A velocity log of 1.9 kg hangs under two keel bars of an underwater vehicle, on two of these cross members. Take the vehicle's midplane as datum. The bars are 16 mm square, centred 78 mm to each side, with M5 threads from below on their centre lines. Legs lie against the bars' outer faces, 172 mm apart, and hang down past the ends of your part. The log is 102 mm wide. Its flat top has M5 threads, 10 mm deep, 30 mm to each side. When the vehicle is set down hard, the log pulls with 5 g, three quarters of it on one member. Pool water all round. Quantity: two a year.

The harder loaded strap carries 0.75 x 1.9 x 9.81 x 5 = 70 N, so a flat piece does the job. It is laser-cut from 6061-T6 plate, drilled and anodised.

The length is 171 mm, which keeps each end 0.5 mm inside the bars' outer faces and clear of the legs. Four 5.5 mm holes lie in one row, at 30 and 78 mm from the middle. The inner screws go down into the log and the outer ones up into the bars. The outer heads stand beside the 102 mm wide log, so a key reaches them with the log in place.

The section is 20 x 12 mm. At an inner hole the stress is 35 x 48 / (14.5 x 12² / 6) = 5 MPa, far below what the alloy takes. An M5x20 screw leaves 8 mm in the log's thread. The corners have a 5 mm radius.

The model, in FreeCAD:

```python
"""Log strap."""

import FreeCAD as App
import Part
from FreeCAD import Vector

CLEAR = {3: 3.4, 4: 4.5, 5: 5.5, 6: 6.6}
KEEL_X = 78
KEEL = 16
LOG_BOLT_X = 30
LOG_STRAP_W = 20
LOG_STRAP_T = 12
CORNER_R = 5


def mirrored(x, y):
    return [(-x, y), (x, y)]


length = 2 * KEEL_X + KEEL - 1
strap = Part.makeBox(length, LOG_STRAP_W, LOG_STRAP_T, Vector(-length / 2, -LOG_STRAP_W / 2, 0))
corners = [e for e in strap.Edges if e.BoundBox.ZLength > LOG_STRAP_T / 2]
strap = strap.makeFillet(CORNER_R, corners)

holes = [
    Part.makeCylinder(CLEAR[5] / 2, LOG_STRAP_T + 2, Vector(x, y, -1))
    for x, y in mirrored(KEEL_X, 0) + mirrored(LOG_BOLT_X, 0)
]
strap = strap.cut(holes)

result = strap
Part.show(result)
```
